- Side wall of a pump and battery box, 350 mm deep and 200 mm high outside.
- Datum: the box's underside, at mid-depth.
- Floor, front and back are one folded 1.5 mm sheet, with 20 mm rims turned inward at the top. This wall is welded between front and back.
- The lid takes three M4 screws along this wall, 11 mm in from its outer face, at mid-depth and 118 mm either side. Their press nuts need 5.4 mm holes.
- A 100 W air-cooled pump, 100 mm across, ends 26 mm in from the wall's outer face, centred 25 mm forward and 68 mm up.
- A sounder needs a 22.5 mm hole, 125 mm forward and 120 mm up.
- Lifting the box by its lid puts about 75 N on this edge.
- 300 a year, indoors.

One flat blank with one fold covers all of this, so it is laser-cut 1.5 mm DC01, which folds cleanly and welds to the rest of the box.

The face is 347 mm wide, to fit between front and back, and stands on the floor sheet. Its lower corners are rounded to follow the shell's bends. The top folds inward into a 20 mm rim that carries the three nut holes and stiffens the edge. The rim is 309 mm long, so it clears the front and back rims by 0.5 mm each.

Seven upright slots, 6 × 80 mm, face the end of the pump, centred 25 mm forward and 72 mm up. They open about 33 cm² for cooling air, and 8 mm strips remain between them.

The model, in build123d:

```python
"""Left side."""

from build123d import *

BULKHEAD_HOLE = 20.5
BOX_D = 350
BOX_H = 200
SHEET = 1.5
BEND_R = 1.5
RIM = 20
LID_SCREW_INSET = 11
LID_SCREW_Y = 118
VENTS, VENT_W, VENT_H, VENT_PITCH, VENT_SLOT_Z = 7, 6, 80, 14, 72
BUTTON_HOLE = 22.5
OUTLET_Y, OUTLET_Z = -95, 168
PUMP_AT = (-12, -25)
SOUNDER_AT = (-125, 120)
CLINCH = {4: (5.4, 7.9, 2), 5: (6.4, 8.7, 2), 6: (8.7, 11, 4)}  # hole, body, height
UP = (Align.CENTER, Align.CENTER, Align.MIN)


def facing(point, way, x_way=None):
    """The place of a piece whose own z axis points this way."""
    return Location(Plane(origin=point, z_dir=way, x_dir=x_way))


def rod(start, way, d, length, mode=Mode.ADD):
    with Locations(facing(start, way)):
        Cylinder(d / 2, length, align=UP, mode=mode)


def bore(start, way, d, depth):
    rod(start, way, d, depth, Mode.SUBTRACT)


SIDE_D = BOX_D - 2 * SHEET
SIDE_RIM_L = BOX_D - 2 * RIM - 1
SIDE_KNEE = BOX_H - SHEET - BEND_R


def side_face(side):
    """A side of the box up to its bend; side is -1 on the left and 1 on the right."""
    with BuildSketch() as face:
        with Locations((0, SHEET)):
            Rectangle(SIDE_D, SIDE_KNEE - 2 * SHEET, align=(Align.CENTER, Align.MIN))
        fillet(face.vertices().group_by(Axis.Y)[0], BEND_R)
        with Locations((0, SHEET)):
            Rectangle(SIDE_RIM_L, SIDE_KNEE - SHEET, align=(Align.CENTER, Align.MIN))
        with Locations((PUMP_AT[1], VENT_SLOT_Z)), GridLocations(VENT_PITCH, 0, VENTS, 1):
            SlotOverall(VENT_H, VENT_W, rotation=90, mode=Mode.SUBTRACT)
        with Locations((OUTLET_Y, OUTLET_Z) if side > 0 else SOUNDER_AT):
            Circle((BULKHEAD_HOLE if side > 0 else BUTTON_HOLE) / 2, mode=Mode.SUBTRACT)
    return face.sketch


side = -1

with BuildPart() as wall:
    extrude(Plane.YZ * side_face(side), amount=-side * SHEET)
    with BuildSketch(Plane.XZ):
        with Locations((-side * RIM, BOX_H - RIM)):
            RectangleRounded(2 * RIM, 2 * RIM, BEND_R + SHEET)
            RectangleRounded(2 * (RIM - SHEET), 2 * (RIM - SHEET), BEND_R, mode=Mode.SUBTRACT)
        with Locations((-side * RIM / 2, SIDE_KNEE)):
            Rectangle(RIM, RIM, align=(Align.CENTER, Align.MIN), mode=Mode.INTERSECT)
    extrude(amount=SIDE_RIM_L / 2, both=True)
    for y in (-LID_SCREW_Y, 0, LID_SCREW_Y):
        bore((-side * LID_SCREW_INSET, y, BOX_H), (0, 0, -1), CLINCH[4][0], SHEET)

result = wall.part
```
